Thirty times a year we need a seat for the two taper roller bearings, each 30 × 62 × 17.25 mm, in which a 40 mm lead screw turns at the closed end of a beam. The end plate is 20 mm thick with an 85.5 mm hole and four M8 threads on a 104 mm circle; measured outward from its outer face, the drive's hub begins at 35 mm, and a 10 mm cover with screw heads 8 mm high must still fit under it. Clamping pulls the screw inward with 9 kN, opening can push outward as hard, and the cover's 2 mm spigot holds the bearings through a 0.5 mm shim.

Two bearings, shim and spigot add up to 34.5 + 0.5 + 2 = 37 mm. That is the depth of the 62 mm bore. Little of it can stand outside the plate, so most goes through the hole: the body is 85 mm across and reaches 37 mm inward, and only a 12 mm flange stays outside. With the cover and screw heads the stack is 30 mm high, 5 mm clear of the hub.

The flange also takes the main load. Clamping pulls inward, so the flange presses on the plate and the screws are not loaded. Inside, a 12 mm floor with a 52 mm hole backs the bearing's outer ring. Sheared at 62 mm diameter it sees 9,000 / (π × 62 × 12) = 4 MPa.

It is turned from C45, with bore and floor cut in one setting so that they are square. The body has 0.25 mm of room in the plate, so the housing can follow the screw's line before it is tightened.

The model, in CadQuery:

```python
"""Clamp housing."""

import math
import cadquery as cq

CLEAR = {4: 4.5, 5: 5.5, 6: 6.6, 8: 9, 10: 11, 12: 13.5, 16: 17.5, 20: 22}


def circle_of(pcd, count=4, first=45, at=(0, 0)):
    return [(at[0] + pcd / 2 * math.cos(a), at[1] + pcd / 2 * math.sin(a)) for a in (math.radians(first + k * 360 / count) for k in range(count))]


PLATE_T = 20
OUTER_XS = (-595, 1085)
CLAMP_BEARING = (30, 62, 17.25)
CLAMP_SHIM = (50, 62, 0.5)
CLAMP_COVER_SPIGOT = 2
CLAMP_HOUSING_D, CLAMP_FLANGE_D, CLAMP_FLANGE_T, CLAMP_HOUSING_SCREWS = 85, 125, 12, circle_of(104)
DRIVE_FACE = OUTER_XS[1] + PLATE_T
CLAMP_SEAT = DRIVE_FACE + CLAMP_FLANGE_T - 2 * CLAMP_BEARING[2] - CLAMP_SHIM[2] - CLAMP_COVER_SPIGOT


def half_section(corners):
    """The section of a turned piece from (diameter, z) corners, anticlockwise."""
    return cq.Workplane("XZ").polyline([(d / 2, z) for d, z in corners]).close()


seat = CLAMP_SEAT - DRIVE_FACE
lead = 0.5

# square outside corners get a lead-in: both end faces, the smallest bore and the flange rim
outside_corners = (
    cq.selectors.StringSyntaxSelector("<Z or >Z")
    + cq.selectors.RadiusNthSelector(0)
    + cq.selectors.RadiusNthSelector(-1)
)

p = (
    half_section([(52, seat - 12), (CLAMP_HOUSING_D, seat - 12), (CLAMP_HOUSING_D, 0), (CLAMP_FLANGE_D, 0), (CLAMP_FLANGE_D, CLAMP_FLANGE_T),
                  (CLAMP_BEARING[1], CLAMP_FLANGE_T), (CLAMP_BEARING[1], seat), (52, seat)])
    .revolve(360, (0, 0), (0, 1))
    .edges(outside_corners)
    .chamfer(lead)
    .faces(">Z")
    .workplane(origin=(0, 0, 0))
    .pushPoints(CLAMP_HOUSING_SCREWS)
    .hole(CLEAR[8])
)

result = p
```
